- Two of these stand left and right beside the back of the cargo bay of a delivery robot and help to hold up its roof. One part should serve both sides. 6,000 a year.
- Foot: on a steel plate. Head: 600 mm higher, under the roof. Each plate has a 6.6 mm hole on the upright's axis, 156 mm from the robot's middle.
- Room: between 143 mm (bay) and 183 mm (side shell's ribs) from the middle.
- Side shell's lugs are screwed on from the rear with M4, 63, 531 and 571 mm above the foot; two cross bars likewise at 97 and 411 mm.
- At 119 and 223 mm a long screwdriver must pass level from rear to front, on the axis, to reach the door's screws.
- When the tower is pushed, the head takes 20 N sideways.

A straight member with screws at both ends and in its faces suits an extrusion in 6063-T6. The 20 x 20 mm section has a 5 mm port in its middle, which is simply tapped M6 at each end, and four voids that save metal. Cross holes lie between the voids, so an M4 screw finds 7.5 mm of thread before the port.

The screwdriver's way is a 9 mm hole right through, and it makes the weakest section. At the lower one, 481 mm under the head, 20 N gives 9.6 N m. Left to right the hole leaves a section modulus of about 1050 mm³, so that is 9 MPa. The foot has no such hole but takes 12 N m, which on about 1150 mm³ is 10 MPa. Even front to rear, where the hole leaves about 600 mm³, it would be 16 MPa, far below yield.

Section and holes are symmetric left to right, so the same part serves both sides, with one drilling jig and one stock item. M4 holes are tapped in the front face as well as the rear, so it can't be fitted back to front.

CAD program (build123d, mm):

```python
"""Rear upright. The origin is the middle of its foot; heights whose names end in _Z or _ZS count from the ground, 249 below the foot."""

import math
from build123d import *

SIDES = (-1, 1)
UP = (0, 0, 1)
DOWN = (0, 0, -1)
FRONT = (-1, 0, 0)
WAIST_Z = 245
SHELL_SCREW_ZS = (312, 780, 820)
REAR_BAR_ZS = (346, 660)
PLATE_T = 4
TROUGH_Z = 34
WING_Z, DECK_Z, FLOOR_Z = 96, 197, WAIST_Z  # undersides
TROUGH_TOP, WING_TOP, DECK_TOP, FLOOR_TOP = (z + PLATE_T for z in (TROUGH_Z, WING_Z, DECK_Z, FLOOR_Z))
BAR = 20
UPRIGHT_L = 600
BAY_SCREW_ZS = (342, 670)
DOOR_TRAVEL = 280
CARRIAGE_Z = 420
CARRIAGE_L = 40
RAIL_PITCH = 20
RAIL_STOP_D = 5.5
RAIL_STOP_Z = CARRIAGE_Z + CARRIAGE_L / 2 + DOOR_TRAVEL + RAIL_STOP_D / 2
RAIL_SCREW_ZS = [RAIL_STOP_Z - RAIL_PITCH * k for k in range(17, 0, -4)]
DOOR_SCREW_DZ = 52
DOOR_SCREW_ZS, ACCESS_D = (CARRIAGE_Z - DOOR_SCREW_DZ, CARRIAGE_Z + DOOR_SCREW_DZ), 9  # a driver reaches them through the uprights
IDLER_SCREW_ZS = (303, 328)
SWITCH_ZS = (351, 753)


def tan(degrees):
    return math.tan(math.radians(degrees))


def rod(start, way, d, length, draft=0.0):
    """A round pin from start along way; with draft it grows on its way."""
    base = Plane(start, z_dir=way)
    return Solid.make_cone(d / 2, d / 2 + length * tan(draft), length, base) if draft else Solid.make_cylinder(d / 2, length, base)


def upright_section():
    """Extruded 20 x 20 section with a screw port for M6 and four voids."""
    with BuildSketch() as section:
        RectangleRounded(BAR, BAR, 1.5)
        Circle(2.5, mode=Mode.SUBTRACT)
        with GridLocations(11, 11, 2, 2):
            Circle(2, mode=Mode.SUBTRACT)
    return section.sketch


def upright_holes(front):
    """Place, way, size, depth and whether it is tapped, for each hole. +y faces the side shell."""
    half = BAR / 2
    found = [((0, 0, 0), UP, 6, 16, True), ((0, 0, UPRIGHT_L), DOWN, 6, 16, True)]
    found += [((half, 0, z - FLOOR_TOP), FRONT, ACCESS_D, BAR, False) for z in DOOR_SCREW_ZS]
    found += [((s * half, 0, z - FLOOR_TOP), (-s, 0, 0), 4, half, True) for s in SIDES for z in SHELL_SCREW_ZS + (BAY_SCREW_ZS if front else REAR_BAR_ZS)]
    if front:
        found += [((0, half, z - FLOOR_TOP), (0, -1, 0), 3, half, True) for z in (*RAIL_SCREW_ZS, RAIL_STOP_Z, *IDLER_SCREW_ZS, *SWITCH_ZS)]
    return found


front = False

with BuildPart() as part:
    extrude(upright_section(), amount=UPRIGHT_L)
    add([rod(start, way, d, deep) for start, way, d, deep, _ in upright_holes(front)], mode=Mode.SUBTRACT)

result = part.part
```
